A worm wheel and an oil shield are clamped against a spindle shoulder by this part, which runs on an M50 x 1.5 thread whose full form ends 2.5 mm short of the shield. It turns inside a 68 mm pocket, in coolant mist, and must hold about 0.4 kN that changes direction with every index, and up to 2 kN more from the wheel when the operator shoves the collet lever shut. To stop it loosening, a 1.5 mm plate keyed to the spindle lies on its rear face; the plate has a slot for one M3 screw, covering a 30° arc at 29 mm radius. Make 1,200 a year.

Whatever angle the nut comes tight at, the locking plate must find a thread. Its slot covers 30°, so twelve M3 holes at 30° on a 58 mm circle always put one in reach, and the nut never has to be backed off to lock it.

The outside is 66 mm, 1 mm clear of the pocket all round. The hole circle lies midway between thread and rim, leaving 2.5 mm of metal on both sides. Two 4.1 mm holes for a pin spanner sit halfway between tapped ones. At 8.5 mm thick the nut has 6 mm of thread engaged, about four turns, plenty for 2.4 kN plus the clamping. C45 is turned, drilled and blackened.

The model, in build123d:

```python
"""Spindle nut."""

from collections import namedtuple
from build123d import *

Thread = namedtuple("Thread", "d pitch drill")
M3 = Thread(3, 0.5, 2.5)
NUT_THREAD = Thread(50, 1.5, 48.4)
NUT_D = 66
NUT_T = 8.5
NUT_CIRCLE = 58
SPANNER_D = 4.1
NUT_HOLES = 12
Z = Vector(0, 0, 1)
ON_BASE = (Align.CENTER, Align.CENTER, Align.MIN)


def bolt_circle(d, count, z=0, start=0, frame=Location()):
    return [(frame * Rot(Z=start + 360 * k / count) * Pos(d / 2, 0, z)).position for k in range(count)]


Tapped = namedtuple("Tapped", "places way thread length depth")
NUT_TAPS = Tapped(bolt_circle(NUT_CIRCLE, NUT_HOLES), Z, M3, NUT_T + 1, NUT_T + 2)
SPANNER_HOLES = bolt_circle(NUT_CIRCLE, 2, start=105)


def outline(points, plane=Plane.XY):
    """A sketch through corners (u, v) or (u, v, radius)."""
    with BuildSketch(plane) as sketch:
        with BuildLine():
            Polyline([p[:2] for p in points], close=True)
        make_face()
        for u, v, radius in (p for p in points if len(p) == 3):
            fillet(sketch.vertices().sort_by_distance((u, v, 0))[0], radius)
    return sketch.sketch


def turned(*points, plane=Plane.XZ):
    """Revolves a half section through corners (diameter, z) or (diameter, z, chamfer)."""
    with BuildSketch(plane) as section:
        add(outline([(p[0] / 2, p[1]) for p in points]))
        for d, z, size in (p for p in points if len(p) == 3):
            chamfer(section.vertices().sort_by_distance((d / 2, z, 0))[0], size)
    revolve(section.sketch, Axis(plane.origin, plane.y_dir))


def holes(places, way, d, depth, mode=Mode.SUBTRACT):
    with Locations([Plane(place, z_dir=way) for place in places]):
        Cylinder(d / 2, depth, align=ON_BASE, mode=mode)


def tapped(*taps):
    for tap in taps:
        (d, _, core), length, depth = tap[2:]
        with BuildPart() as hole:
            turned((0, 0), (d, 0), (d, length), (core, length), (core, depth), (0, depth + 0.18 * core))
        with Locations([Plane(place, z_dir=tap.way) for place in tap.places]):
            add(hole.part, mode=Mode.SUBTRACT)


with BuildPart() as nut:
    turned((NUT_THREAD.d, 0), (NUT_D, 0, 0.5), (NUT_D, NUT_T, 0.5), (NUT_THREAD.d, NUT_T))
    holes(SPANNER_HOLES, Z, SPANNER_D, NUT_T)
    tapped(NUT_TAPS)

result = nut.part
```
